At the top of a pool cleaner, the flow from two parallel tubes, 29 mm in bore and 44 mm apart, must join into one outlet for a turning hose connection. Heights count from the lower face of the plate that holds the tubes: the head meets it at 7 mm, on a squared oval of 107.4 × 55 mm with a 5 mm lip set in by 2.6 mm, and must end below 135 mm. On the middle line it offers a neck 14 mm tall for a nut with a 39 × 3 mm thread of 0.8 mm depth, over a washer of 46 mm outside and 39.4 mm inside; a spigot tail of 32.5 mm reaches 11 mm into that neck and turns there. The joint carries a 100 N pull and 1 bar surges in pool water, for 20,000 heads a year.

The head is a bell that narrows from the wide oval to a round outlet over 100 mm, so the two streams merge gradually; a ledge of 4 to 5 mm remains where the neck begins. It is ABS with a 2.5 mm wall, and its rim slips over the plate's lip for a cemented joint.

The neck's bore leaves the spigot tail about 0.3 mm a side. That turns freely and limits the leak. Outside, three turns of coarse thread stand 0.8 mm proud of a 37.4 mm core. The neck's thinnest ring is about 238 mm², so 100 N loads it with 0.4 MPa.

Two mould halves part on the middle plane and form the bell and the thread together, so nothing has to be unscrewed. One core draws down through the open rim and a second draws out of the neck.

The flat sides carry two shallow flutes and a row of pips each, and a raised band runs under the washer.

The model, in CadQuery:

```python
"""Head."""

import math
import cadquery as cq

WALL = 2.5
CORE_DRAFT = 0.6
HEAD_ROWS = ((7, 53.7, 27.5, 2.6), (21, 53.2, 27.1, 2.55), (35, 52.3, 26.7, 2.5), (49, 50.6, 26.2, 2.43), (63, 47.5, 25.7, 2.35), (76, 42.6, 25.1, 2.26),
             (88, 35.6, 24.4, 2.16), (98, 28.2, 23.7, 2.07), (107, 23, 23, 2))  # height, half width, half thickness, fullness
FLUTE_ANGLE, FLUTE_SPREAD, FLUTE_DEPTH = 60, 15, 2.2  # a hollow between the neck and each shoulder
BAND_H, BAND_PROUD = 8, 0.7
DOTS, DOT_START, DOT_PITCH, DOT_R, DOT_H = 5, 17, 10.7, 2.2, 0.9
HEAD_TOP = HEAD_ROWS[-1][0]
THREAD_D = 39
THREAD_PITCH = 3
THREAD_DEPTH = 0.8
NECK_H = 14
THREAD_START, THREAD_TURNS, THREAD_ROOT, THREAD_CREST = 3.5, 3, 1.7, 0.7
TAIL_D = 32.5
SWIVEL_PLAY = 0.3
WASHER_D = 46
WASHER_BORE = THREAD_D + 0.4


def tan(degrees):
    return math.tan(math.radians(degrees))


def sin(degrees):
    return math.sin(math.radians(degrees))


def cos(degrees):
    return math.cos(math.radians(degrees))


def turned(*points):
    """The solid that a half section of (radius, height) sweeps about z."""
    return cq.Workplane("XZ").polyline(points).close().revolve(360, (0, 0, 0), (0, 1, 0))


def oval(height, a, b, fullness, flute=0.0):
    """A section of the head: an ellipse at fullness 2, squarer above, with two hollows of depth flute in each flat side."""
    steps, points = 24, []
    for t in (k * 360 / steps for k in range(steps)):
        x, y = (size * math.copysign(abs(v) ** (2 / fullness), v) for size, v in ((a, round(cos(t), 9)), (b, round(sin(t), 9))))
        aside = 90 - abs(t % 180 - 90) - FLUTE_ANGLE
        points.append(cq.Vector(x, y - math.copysign(flute * math.exp(-(aside / FLUTE_SPREAD) ** 2), y), height))
    return cq.Wire.assembleEdges([cq.Edge.makeSpline(points, periodic=True, parameters=list(range(steps + 1)))])


def bell(inset):
    rows = []
    for k, (height, a, b, fullness) in enumerate(HEAD_ROWS):
        before, after = HEAD_ROWS[max(k - 1, 0)], HEAD_ROWS[min(k + 1, len(HEAD_ROWS) - 1)]
        steep = [math.hypot(1, (after[i] - before[i]) / (after[0] - before[0])) for i in (1, 2)]
        # the hollows are deepest three quarters of the way up
        share = (height - HEAD_ROWS[0][0]) / (HEAD_TOP - HEAD_ROWS[0][0])
        flute = FLUTE_DEPTH * (share / 0.75) ** 3 * (1 - share) / 0.25
        rows.append(oval(height, a - inset * steep[0], b - inset * steep[1], fullness, flute))
    return cq.Workplane(obj=cq.Solid.makeLoft(rows))


def thread_ridge(root, start, turns):
    """A right-handed ridge that stands out from the radius root."""
    sunk, flank = 0.4, (THREAD_ROOT - THREAD_CREST) / 2 / THREAD_DEPTH
    foot, crest = THREAD_ROOT / 2 + sunk * flank, root + THREAD_DEPTH
    section = [(root - sunk, foot), (crest, THREAD_CREST / 2), (crest, -THREAD_CREST / 2), (root - sunk, -foot)]
    helix = cq.Wire.makeHelix(THREAD_PITCH, THREAD_PITCH, root)
    turn = cq.Workplane("XZ").polyline(section).close().sweep(helix, isFrenet=True).val()
    return cq.Workplane("XY").newObject([turn.moved(cq.Location((0, 0, start + k * THREAD_PITCH))) for k in range(turns)])


bore = (TAIL_D + SWIVEL_PLAY) / 2
top, root = HEAD_TOP + NECK_H, THREAD_D / 2 - THREAD_DEPTH
room = bell(WALL).intersect(cq.Workplane("XY").rect(200, 200).extrude(HEAD_TOP - WALL))
band = bell(-BAND_PROUD).intersect(cq.Workplane("XY").workplane(offset=HEAD_TOP - BAND_H).rect(200, 200).extrude(2 * BAND_H))
head = bell(0).union(band)

# a row of pips on each flat side
for k in range(DOTS):
    height = DOT_START + k * DOT_PITCH
    low, high = next(pair for pair in zip(HEAD_ROWS, HEAD_ROWS[1:]) if pair[1][0] > height)
    y = low[2] + (high[2] - low[2]) * (height - low[0]) / (high[0] - low[0]) + DOT_H - DOT_R
    head = head.union(cq.Workplane("XY").workplane(offset=height).pushPoints([(0, y), (0, -y)]).sphere(DOT_R))

head = (
    head.cut(room)
    .cut(turned((root - 1, HEAD_TOP + 0.1), (WASHER_BORE / 2, HEAD_TOP), (WASHER_D / 2 + 2, HEAD_TOP - 0.4), (WASHER_D / 2 + 2, top), (root - 1, top)))
    .union(turned((0, HEAD_TOP - 1), (root, HEAD_TOP - 1), (root, top - 0.3), (root - 0.3, top), (0, top)))
    .union(thread_ridge(root, HEAD_TOP + THREAD_START, THREAD_TURNS))
    .cut(turned((0, HEAD_TOP - WALL - 1), (bore, HEAD_TOP - WALL - 1), (bore + NECK_H * tan(CORE_DRAFT), top - 0.4), (bore + 0.5, top), (0, top)))
)

result = head
```
